The output half of a robot joint's cycloidal reducer, 4,000 a year, carries the robot's link, with up to 1,960 Nm of tilting moment, on its outer face, the datum: an 82 mm pilot, eight M8 screws on a 110 mm circle, and a 40 mm cable tube with a 64 mm collar, 12 mm long, and four M4 screws on a 73 mm circle. A main bearing's inner ring, 130 mm bore and 12.5 mm wide, ends 21.5 mm up; a 140 mm seal lip runs at 7.5 mm; and two crank bearing cups, 28 mm across, have their backs at 8 mm, at 49.5 mm on either side of the axis. At 40 mm lies a flange that brings in half of a 1,323 Nm crash torque and must be joined rigidly, in a repeatable position, through two discs that orbit by 1 mm and have lobe roots at 69 mm radius.

Torque and tilting pass from the flange through the discs, so six posts rise 19 mm from the base, three on each side of the crank line. Their outer radius of 62.5 mm lets the discs keep about 5 mm of rim outside their windows. Each post has an M6 thread. The two middle posts reach inwards to 36 mm to hold 8 mm taper pins on an 87 mm circle, each loaded with 661 / 0.087 = 7.6 kN.

The part is forged in 42CrMo4 with two curved ribs, turned, and the ribs are milled into posts. The 140 mm seal land is induction-hardened against wear and has a 20° nose for the lip. The bearing seat and crank bores are ground with the flange in place, so that they line up. The crank bores are blind, which keeps the grease in. They leave 1.5 mm to the bearing seat, the thinnest wall here. The tube passes through a 45 mm bore.

The model, in CadQuery:

```python
"""Output carrier."""

import math
import cadquery as cq

CRANK_RADIUS = 49.5
EDGE = 0.5  # chamfer on turned edges and lead-ins
SMALL_EDGE = 0.3
DRILL_POINT = 140
PRESS = 0.01  # interference of the taper pins
RING_PRESS = 0.03  # interference of the main bearing's inner ring
MAIN_BORE = 130
MAIN_INNER_W = 12.5
HOUSING_Z = 3.5  # the output face stands so far out
RING_W = 18
RING_LOW = 18
RING_HIGH = RING_LOW + RING_W
SEAL_SLOPE = math.tan(math.radians(20))  # of the nose, so that the seal's lip is not cut
LOW_Z = HOUSING_Z + RING_LOW
HIGH_Z = HOUSING_Z + RING_HIGH
MID_Z = (LOW_Z + HIGH_Z) / 2
SIDE_GAP = 0.5  # between the pin ring's faces and the carrier halves
BASE_H = LOW_Z - SIDE_GAP
FLANGE_Z = HIGH_Z + SIDE_GAP
OUTPUT_D = 140  # the seal runs here, on an induction-hardened land
NOSE_L = 3  # lead-in for the seal's lip
NOSE_D = OUTPUT_D - 2 * NOSE_L * SEAL_SLOPE
OUTPUT_H = LOW_Z - MAIN_INNER_W
INNER_SEAT = MAIN_BORE + RING_PRESS
THROUGH_BORE = 45
PILOT_D = 82
PILOT_DEPTH = 4
TUBE_SEAT_D = 64  # takes the flange of the robot's cable tube
TUBE_SEAT_DEPTH = 17
TUBE_CIRCLE = 73
TUBE_SCREWS = 4
TUBE_THREAD = 4
TUBE_THREAD_DEPTH = 6
OUTPUT_CIRCLE = 110
OUTPUT_BOLTS = 8
OUTPUT_THREAD = 8
OUTPUT_THREAD_DEPTH = 12
SCREW_CIRCLE = 111
SCREW_STEP = 45
SCREW_ANGLES = [side + k * SCREW_STEP for side in (90, 270) for k in (-1, 0, 1)]
SCREW_D = 6  # class 12.9, tightened to 15 Nm with threadlocker
SCREW_THREAD_DEPTH = 12
POST_OUTER = 62.5
POST_CORNER = 5
ROOT_FILLET = 0.5  # at the posts and the bearing's shoulder
MIDDLE_POST = (36, 14)  # inner radius and half angle
SIDE_POST = (42, 11)  # inner radius and half angle
POSTS = [(a, *(MIDDLE_POST if a % 90 == 0 else SIDE_POST)) for a in SCREW_ANGLES]
DOWEL_D = 8  # small end of an ISO 8736 taper pin
DOWEL_TAPER = 1 / 50
DOWEL_L = 24
DOWEL_CIRCLE = 87
DOWEL_SUNK = 4
DOWEL_HOLE_DEPTH = 12
DOWEL_DRILL = (7.8, 14)  # diameter and depth before the taper is ground
CRANK_SPOTS = [(CRANK_RADIUS, 0), (-CRANK_RADIUS, 0)]
TAP_DRILL = {4: 3.3, 6: 5, 8: 6.8}
PITCH = {4: 0.7, 6: 1, 8: 1.25}
FLANGE_H = 17.5
TAPER_BORE = 12
TAPER_OD = 28  # both cups of a crank are a push fit in one ground bore, JS6
TAPER_T = 12.5
WASHER = (TAPER_BORE + 0.2, 27, 1)  # bore, outside, thickness
CUP_RELIEF = (22, 1)  # room under the lower cone
CUP_REACH = RING_W / 2 + WASHER[2] + TAPER_T  # from the crank's middle to each cup's back
CUP_DEPTH = BASE_H - MID_Z + CUP_REACH


def polar(radius, angle):
    return radius * math.cos(math.radians(angle)), radius * math.sin(math.radians(angle))


def ring_of(circle, count, start=0):
    return [polar(circle / 2, start + 360 * k / count) for k in range(count)]


SCREW_SPOTS = [polar(SCREW_CIRCLE / 2, a) for a in SCREW_ANGLES]
DOWEL_SPOTS = ring_of(DOWEL_CIRCLE, 2, 90)
OUTPUT_SPOTS = ring_of(OUTPUT_CIRCLE, OUTPUT_BOLTS, 180 / OUTPUT_BOLTS)
TUBE_SPOTS = ring_of(TUBE_CIRCLE, TUBE_SCREWS, 180 / TUBE_SCREWS)
TOP_Z = FLANGE_Z + FLANGE_H
DOWEL_Z = TOP_Z - DOWEL_SUNK - DOWEL_L


def chamfered(corners):
    """Points (diameter, z) of an outline whose corners are (diameter, z) or (diameter, z, chamfer)."""
    points = []
    for before, (d, z, *edge), after in zip(corners[-1:] + corners, corners, corners[1:] + corners[:1]):
        if not edge:
            points.append((d, z))
            continue
        for other_d, other_z, *_ in (before, after):
            share = edge[0] / math.hypot((other_d - d) / 2, other_z - z)
            points.append((d + (other_d - d) * share, z + (other_z - z) * share))
    return points


def turned(corners):
    """Half section revolved about z."""
    points = [(d / 2, z) for d, z in chamfered(corners)]
    return cq.Workplane("XZ").polyline(points).close().revolve(360, (0, 0, 0), (0, 1, 0))


def drilled_depth(thread, depth):
    """A blind tapped hole is drilled three pitches deeper than its thread."""
    return depth + 3 * PITCH[thread]


def blind_hole(d, depth, mouth, core, core_depth, point_angle=DRILL_POINT):
    """Room of a chamfered blind hole that runs down from z = 0; the core drill runs on below it."""
    point = core / 2 / math.tan(math.radians(point_angle / 2))
    return turned([(0, 0), (d + 2 * mouth, 0), (d, -mouth), (d, -depth), (core, -depth), (core, -core_depth), (0, -core_depth - point)])


def tapped_hole(thread, depth, mouth=SMALL_EDGE):
    return blind_hole(thread, depth, mouth, TAP_DRILL[thread], drilled_depth(thread, depth))


def dowel_bore(z):
    """Diameter of the taper that runs through both carrier halves, at z above the output face."""
    return DOWEL_D - PRESS + (z - DOWEL_Z) * DOWEL_TAPER


def dowel_hole(top, depth, mouth, *below):
    """Room of that taper from the face at height top, which lies on z = 0."""
    edge = (mouth - dowel_bore(top)) / 2
    return turned([(0, 0), (mouth, 0), (dowel_bore(top - edge), -edge), (dowel_bore(top - depth), -depth), *below])


def post(inner, half_angle):
    """A carrier post about +x, chamfered at its top."""
    return (
        cq.Workplane("XY", origin=(0, 0, BASE_H))
        .moveTo(*polar(inner, -half_angle))
        .lineTo(*polar(POST_OUTER, -half_angle))
        .threePointArc((POST_OUTER, 0), polar(POST_OUTER, half_angle))
        .lineTo(*polar(inner, half_angle))
        .threePointArc((inner, 0), polar(inner, -half_angle))
        .close()
        .extrude(FLANGE_Z - BASE_H)
        .edges("|Z").fillet(POST_CORNER)
        .faces(">Z").edges().chamfer(EDGE)
    )


def cut_at(body, hole, spots, z):
    for x, y in spots:
        body = body.cut(hole.translate((x, y, z)))
    return body


CARRIER_SECTION = [
    (PILOT_D, 0, EDGE), (NOSE_D, 0), (OUTPUT_D, NOSE_L), (OUTPUT_D, OUTPUT_H, SMALL_EDGE), (INNER_SEAT, OUTPUT_H), (INNER_SEAT, BASE_H, EDGE),
    (THROUGH_BORE, BASE_H, EDGE), (THROUGH_BORE, TUBE_SEAT_DEPTH, EDGE), (TUBE_SEAT_D, TUBE_SEAT_DEPTH),
    (TUBE_SEAT_D, PILOT_DEPTH, EDGE), (PILOT_D, PILOT_DEPTH)]

# Matched with its flange: screwed together, the two get their taper pins, and then all bearing seats and crank bores in one holding
core, core_depth = DOWEL_DRILL
drilled = [(core, -DOWEL_HOLE_DEPTH), (core, -core_depth), (0, -core_depth - core / 2 / math.tan(math.radians(DRILL_POINT / 2)))]

carrier = turned(CARRIER_SECTION)
carrier = (
    carrier.edges("%CIRCLE")
    .filter(lambda e: abs(e.Center().z - OUTPUT_H) < 0.1)
    .sort(lambda e: e.radius())
    .first()
    .fillet(ROOT_FILLET)
)

for angle, inner, half_angle in POSTS:
    carrier = carrier.union(post(inner, half_angle).rotate((0, 0, 0), (0, 0, 1), angle))

# roots of the posts; the floor's own circles are centred on the axis
carrier = (
    carrier.edges()
    .filter(lambda e: abs(e.Center().z - BASE_H) < 0.01 and math.hypot(e.Center().x, e.Center().y) > THROUGH_BORE / 2)
    .fillet(ROOT_FILLET)
)

cup_bore = blind_hole(TAPER_OD, CUP_DEPTH, EDGE, CUP_RELIEF[0], CUP_DEPTH + CUP_RELIEF[1], 180)
carrier = cut_at(carrier, cup_bore, CRANK_SPOTS, BASE_H)

carrier = cut_at(carrier, tapped_hole(SCREW_D, SCREW_THREAD_DEPTH), SCREW_SPOTS, FLANGE_Z)
pin_hole = dowel_hole(FLANGE_Z, DOWEL_HOLE_DEPTH, dowel_bore(FLANGE_Z) + 2 * SMALL_EDGE, *drilled)
carrier = cut_at(carrier, pin_hole, DOWEL_SPOTS, FLANGE_Z)

output_hole = tapped_hole(OUTPUT_THREAD, OUTPUT_THREAD_DEPTH).rotate((0, 0, 0), (1, 0, 0), 180)
carrier = cut_at(carrier, output_hole, OUTPUT_SPOTS, 0)
tube_hole = tapped_hole(TUBE_THREAD, TUBE_THREAD_DEPTH).rotate((0, 0, 0), (1, 0, 0), 180)
carrier = cut_at(carrier, tube_hole, TUBE_SPOTS, PILOT_DEPTH)

result = carrier
```
